Lower half of the sensor head on a robot's mast. Datum: middle of its underside, front at 180°.
- Mast: a flat top, its axis 87 mm behind the datum; a 50 mm cable way, four M6 on Ø90 at 45°, a 5 mm dowel 45 mm ahead of the axis.
- Hanging camera: a Ø102 housing, axis 68 mm ahead, top face 6 mm below the datum; four M4 on Ø84 at 60°, 120°, 240° and 300°. A Ø70 circuit board, a motor bracket, 39 mm wide and reaching 39 mm forward, and above the bracket a Ø16 belt pulley, reaching 43 mm, stand up through the floor.
- Inside: a metal sensor plate on the floor, under the same screws. A depth camera, 84 mm wide, looks forward 35 mm up.
- Cap: Ø310, meeting the bowl 94 mm up, three small screws at −40°, 45° and 130°, 102 mm up.
- One antenna cable leaves rearward, 22 mm up.
- Vent: a port in the wall, filled with water-repellent felt 1.5 mm thick.
- Rain and sun. 40 a year.

This is a thin bowl with many openings and bosses, wanted 40 times a year. A mould wouldn't pay, so it is sintered in PA12, with 3 mm walls, and painted against the sun.

The floor carries little by itself. The mast and camera screws squeeze it between metal faces, so it isn't left to bend. Nylon creeps, though, and those screws need checking after the first weeks. Over the camera a Ø102 pad drops 6 mm to meet the housing, and the floor is cut out for the board, motor bracket and pulley.

The wall is Ø280 below and widens to the cap's Ø310. At the joint an inner lip stands 14 mm up inside the cap, so rain running down the outside would have to climb it. The cap's three screws bite into bosses behind that lip.

A 128 × 32 mm slot in front gives the depth camera its view; a pane is glued behind it. A louvred port near the joint lets the head breathe through felt, which is glued in behind the louvres to hold back the rain, and a 10 mm hole at the rear takes the cable's rubber sleeve.

The part in CadQuery (millimetres):

```python
"""Head bowl."""

import math
import cadquery as cq

MAST_X = 5
MAST_WAY = 50
HEAD_X = -82
HEAD_Z = 1123
HEAD_R = 155
HEAD_LOW_R = 140
HEAD_SEAM = 94
HEAD_WALL = 3
HEAD_BOLT_R = 45
HEAD_CAP_SCREWS = (-40, 45, 130)
WINDOW_W = 128
WINDOW_H = 32
WINDOW_Z = 35
WINDOW_RIM = 2
HEAD_PORT_ANGLE = 207
HEAD_LOW_SEAM = 76
COAX_Z = 22
HEAD_PORT_Z, LOUVRES, LOUVRE_W, LOUVRE_T = (80, 90), (-6, 5), 2.4, 1.4
CAMERA_X = -150
CAMERA_R = 51
UPPER_PAN_Z = 1095
HOUSING_T = 22
POST_R = 42
POST_ANGLES = (60, 120, 240, 300)
DRIVER_D = 70
GROMMET_HOLE = 10
CLEAR = {3: 3.4, 4: 4.5, 5: 5.5, 6: 6.6, 8: 9}


def polar(r, angle, z=0):
    return cq.Vector(r * math.cos(math.radians(angle)), r * math.sin(math.radians(angle)), z)


def outline(plane, points, r=0):
    """A closed wire through corners (x, y), each rounded by r or by its own third number."""
    corners, runs = [cq.Vector(p[0], p[1], 0) for p in points], []
    for k, p in enumerate(corners):
        radius = points[k][2] if len(points[k]) > 2 else r
        if not radius:
            runs.append([(p.x, p.y)])
            continue
        a, b = (corners[k - 1] - p).normalized(), (corners[(k + 1) % len(corners)] - p).normalized()
        half = a.getAngle(b) / 2
        arc = (
            p + a * (radius / math.tan(half)),
            p + (a + b).normalized() * (radius / math.sin(half) - radius),
            p + b * (radius / math.tan(half)),
        )
        runs.append([(q.x, q.y) for q in arc])
    wire = plane.moveTo(*runs[0][-1])
    for run in runs[1:]:
        wire = wire.lineTo(*run[0])
        if len(run) > 1:
            wire = wire.threePointArc(run[1], run[2])
    if len(runs[0]) > 1:
        wire = wire.lineTo(*runs[0][0]).threePointArc(runs[0][1], runs[0][2])
    return wire.close()


def sleeve(outer, inner, start, stop):
    return cq.Workplane("XY", origin=(0, 0, start)).circle(outer / 2).circle(inner / 2).extrude(stop - start)


def radial(r, angle, z, d, depth):
    """A cylinder toward the z axis, from radius r."""
    plane = cq.Plane(origin=polar(r, angle, z), xDir=polar(1, angle + 90), normal=polar(-1, angle))
    return cq.Workplane(plane).circle(d / 2).extrude(depth)


def window(length, width):
    return cq.Workplane("YZ", origin=(-HEAD_R, 0, WINDOW_Z)).slot2D(length, width).extrude(HEAD_R - 100)


HEAD_MAST, HEAD_CAMERA = MAST_X - HEAD_X, CAMERA_X - HEAD_X
PAN_POSTS = [(p.x, p.y) for p in (polar(POST_R, a) for a in POST_ANGLES)]


def head_floor_holes(body, z0, z1):
    mast = cq.Workplane("XY", origin=(HEAD_MAST, 0, z0))
    camera = cq.Workplane("XY", origin=(HEAD_CAMERA, 0, z0))
    depth = z1 - z0
    return (
        body.cut(mast.circle(MAST_WAY / 2).extrude(depth))
        .cut(mast.polarArray(HEAD_BOLT_R, 45, 360, 4).circle(CLEAR[6] / 2).extrude(depth))
        .cut(mast.moveTo(-HEAD_BOLT_R, 0).circle(5.2 / 2).extrude(depth))
        .cut(camera.pushPoints(PAN_POSTS).circle(CLEAR[4] / 2).extrude(depth))
        .cut(camera.circle(DRIVER_D / 2 + 1).extrude(depth))
        .cut(camera.center(-22, 0).rect(44, 42).extrude(depth).edges("|Z").fillet(6))
    )


HEAD_PORT = cq.Plane(
    origin=polar(HEAD_R, HEAD_PORT_ANGLE),
    xDir=polar(1, HEAD_PORT_ANGLE + 90),
    normal=polar(1, HEAD_PORT_ANGLE),
)


def head_port():
    """Lets air through the bowl's wall."""
    low, top = HEAD_PORT_Z
    plane = cq.Workplane(HEAD_PORT).workplane(offset=-10)
    return outline(plane, [(-17, top), (-9, low), (15, low), (9, top)], 1.5).extrude(11)


def port_louvre(u):
    low, top = HEAD_PORT_Z[0] - 1, HEAD_PORT_Z[1] + 1
    return (
        cq.Workplane(HEAD_PORT)
        .workplane(offset=-5)
        .polyline([(u + 3, low), (u + 3 + LOUVRE_W, low), (u - 4 + LOUVRE_W, top), (u - 4, top)])
        .close()
        .extrude(6)
        .intersect(sleeve(2 * HEAD_R, 2 * (HEAD_R - LOUVRE_T), low, top))
    )


r, low, w, boss = HEAD_R, HEAD_LOW_R, HEAD_WALL, UPPER_PAN_Z + HOUSING_T - HEAD_Z
rim = sleeve(2 * low + 2, 2 * low - 1.6, 0, HEAD_SEAM).intersect(
    window(WINDOW_W + 2 * WINDOW_RIM, WINDOW_H + 2 * WINDOW_RIM)
)

profile = [
    (0, 0), (low - 7, 0, 6), (low, 15, 6), (low, 56, 3), (r, 71, 8), (r, HEAD_SEAM),
    (r - w - 0.3, HEAD_SEAM), (r - w - 0.3, HEAD_SEAM + 14), (r - 2 * w, HEAD_SEAM + 14), (r - 2 * w, HEAD_SEAM - 3),
    (r - w, HEAD_SEAM - 6), (r - w, 72, 5), (low - w, 57, 6), (low - w, 16, 3), (low - 8.5, w, 3), (0, w),
]
part = outline(cq.Workplane("XZ"), profile).revolve(360, (0, 0, 0), (0, 1, 0))
part = part.union(cq.Workplane("XY", origin=(HEAD_CAMERA, 0, boss)).circle(CAMERA_R).extrude(-boss))
part = head_floor_holes(part, boss, w)
part = part.cut(window(WINDOW_W, WINDOW_H)).cut(rim)
part = part.cut(sleeve(2 * r + 2, 2 * r - 1.2, HEAD_LOW_SEAM - 0.5, HEAD_LOW_SEAM + 0.5))
for angle in (90, 180, 270):
    part = part.cut(radial(CAMERA_R, angle, boss + 2, 7, 2.5).translate((HEAD_CAMERA, 0, 0)))

part = part.cut(head_port())
for u in LOUVRES:
    part = part.union(port_louvre(u))

notch = cq.Plane(
    origin=polar(r - 0.8, HEAD_PORT_ANGLE - 16, 76),
    xDir=polar(1, HEAD_PORT_ANGLE - 16),
    normal=(0, 0, 1),
)
part = part.cut(cq.Workplane(notch).box(2, 1.2, 18, centered=False))

for angle in HEAD_CAP_SCREWS:
    part = part.union(radial(r - w - 1, angle, HEAD_SEAM + 8, 8, 8))
for angle in HEAD_CAP_SCREWS:
    part = part.cut(radial(r - w, angle, HEAD_SEAM + 8, 2.3, 10))
part = part.cut(radial(low, 0, COAX_Z, GROMMET_HOLE, 6))

result = part
```
